- The body of a small roller pump: it joins motor, hose race and hose, and mounts the pump.
- Datum: the motor's face and shaft axis.
- Motor: NEMA 17, pilot 22 mm, M3 threads on a 31 mm square.
- Mounting: a plate with a 44 mm square window, M3 threads 29 mm above and below the axis; screws go in from the hose side.
- Rotor: 31 mm across, starting 6.7 mm from the motor's face.
- Race: 16 mm radius, 9.5 mm thick, held by 5 mm shoulder screws with M4 ends, 22 mm left and right. It squeezes the hose by 0.5 mm.
- Hose: 3 mm, centre 13 mm from the motor's face. Both legs run down, against the race's radius. 5 mm collars begin 25 mm below the axis.
- Torque: 0.04 N·m, which drags the hose with about 3 N.
- 90 a year.

The hose is squeezed by only 0.5 mm, so race and shaft must share a centre. Pilot bore and race seats are therefore milled in one set-up, in 6061. The bore is 22.05 mm and the seats 5.1 mm, 2 mm deep: together they can shift the race by 0.075 mm, and the race's own holes add up to 0.05.

The plate is 56 x 68 x 10 mm. A pocket 33 mm wide and 4 mm deep takes the rotor's inner disc, which brings the hose close to the motor's bearing. The M3 heads sink 4 mm, clear of the race, and the M4 threads go right through.

A rib 9 mm high crosses below the rotor, with two 3.2 mm slots for the hose's legs. The 5 mm collars can't pass them, so the rollers can't pull the hose in. The rib is 6 mm thick and lies between the screws' counterbores, 0.5 mm from the motor's and 1 mm from the lower mounting screw's. Anodising protects it from leaks.

The part in build123d (millimetres):

```python
"""Pump flange."""

from collections import namedtuple
from build123d import *

UP = (0, 0, 1)
DOWN = (0, 0, -1)
SIDES = (1, -1)
LOW = (Align.CENTER, Align.CENTER, Align.MIN)
PITCH = {2: 0.4, 2.5: 0.45, 3: 0.5, 4: 0.7, 6: 1}
CLEARANCE = {2: 2.4, 2.5: 2.9, 3: 3.4, 4: 4.5}
LEAD_IN = 0.4
SHOULDER_D = 5
PUMP_W = 56
FLANGE_L = 68
FLANGE_T = 10
EAR = 29
PUMP_CORNER = 4
MOTOR_PILOT = 22
MOTOR_SCREWS = [(a * 15.5, b * 15.5) for a in SIDES for b in SIDES]  # NEMA 17
RACE_R = 16
RACE_WALL = 6
RACE_PIVOT = RACE_R + RACE_WALL
RACE_SINK = 2
COMB, COMB_H = (-25, -19), 9  # the flange's rib, in whose slots the hose's legs lie
HOSE_SLOT = 3.2
ROTOR_ROOM = 33
ROTOR_FLOOR = 6
Bore = namedtuple("Bore", "kind at along d depth through top top_depth", defaults=(0, 0))


def drilled(at, along, d, depth, through=True):
    return Bore("drill", at, along, d, depth, through)


def tapped(at, along, m, thread, through=False):
    return Bore("tap", at, along, m, thread, through)


def counterbored(at, along, m, depth, top, top_depth):
    return Bore("counterbore", at, along, CLEARANCE[m], depth, True, top, top_depth)


def tap_drill(hole):
    """Diameter and depth of the hole that a tap goes into."""
    return round(hole.d - PITCH[hole.d], 2), hole.depth + (0 if hole.through else 4 * PITCH[hole.d])


def bore(holes):
    """Cuts the listed holes in the piece being built."""
    for hole in holes:
        with Locations(Plane(hole.at, z_dir=hole.along)):
            Cylinder(hole.d / 2, hole.depth, align=LOW, mode=Mode.SUBTRACT)
            if hole.kind == "tap" and not hole.through:
                Cylinder(tap_drill(hole)[0] / 2, tap_drill(hole)[1], align=LOW, mode=Mode.SUBTRACT)
            if hole.kind == "sink":
                Cone(hole.top / 2, hole.d / 2, (hole.top - hole.d) / 2, align=LOW, mode=Mode.SUBTRACT)
            if hole.kind == "counterbore":
                Cylinder(hole.top / 2, hole.top_depth, align=LOW, mode=Mode.SUBTRACT)


def lead_in(d, z, along):
    """Chamfers the mouth of a bore on the axis of the piece being built."""
    with Locations(Plane((0, 0, z), z_dir=along)):
        Cone(d / 2 + LEAD_IN, d / 2, LEAD_IN, align=LOW, mode=Mode.SUBTRACT)


def span(x0, x1, y0, y1, mode=Mode.ADD):
    """A rectangle between its sides, in the sketch being drawn."""
    with Locations(((x0 + x1) / 2, (y0 + y1) / 2)):
        Rectangle(abs(x1 - x0), abs(y1 - y0), mode=mode)


def rounds(places, d, mode=Mode.SUBTRACT):
    """Circles at the given places, in the sketch being drawn."""
    with Locations(*places):
        Circle(d / 2, mode=mode)


SCREW_SINK, PILOT_BORE, RACE_HOLE = 4, MOTOR_PILOT + 0.05, SHOULDER_D + 0.1
FLANGE_HOLES = [
    *[counterbored((x, y, FLANGE_T), DOWN, 3, FLANGE_T, 6, SCREW_SINK) for x, y in MOTOR_SCREWS + [(0, s * EAR) for s in SIDES]],
    *[tapped((s * RACE_PIVOT, 0, FLANGE_T), DOWN, 4, FLANGE_T, True) for s in SIDES],
    *[drilled((s * RACE_PIVOT, 0, FLANGE_T), DOWN, RACE_HOLE, RACE_SINK, False) for s in SIDES],
]
HOSE_SLOTS = [s * (RACE_R - HOSE_SLOT / 2) for s in SIDES]

with BuildPart() as flange:
    with BuildSketch():
        RectangleRounded(PUMP_W, FLANGE_L, PUMP_CORNER)
        rounds([(0, 0)], PILOT_BORE)
    extrude(amount=FLANGE_T)
    with BuildSketch(Plane.XY.offset(FLANGE_T)):
        span(-PUMP_W / 2, PUMP_W / 2, *COMB)
        with Locations(*[(x, 0) for x in HOSE_SLOTS]):
            Rectangle(HOSE_SLOT, FLANGE_L, mode=Mode.SUBTRACT)
    extrude(amount=COMB_H)
    with Locations((0, 0, ROTOR_FLOOR)):
        Cylinder(ROTOR_ROOM / 2, FLANGE_T - ROTOR_FLOOR, align=LOW, mode=Mode.SUBTRACT)
    lead_in(PILOT_BORE, 0, UP)
    lead_in(ROTOR_ROOM, FLANGE_T, DOWN)
    bore(FLANGE_HOLES)

result = flange.part
```
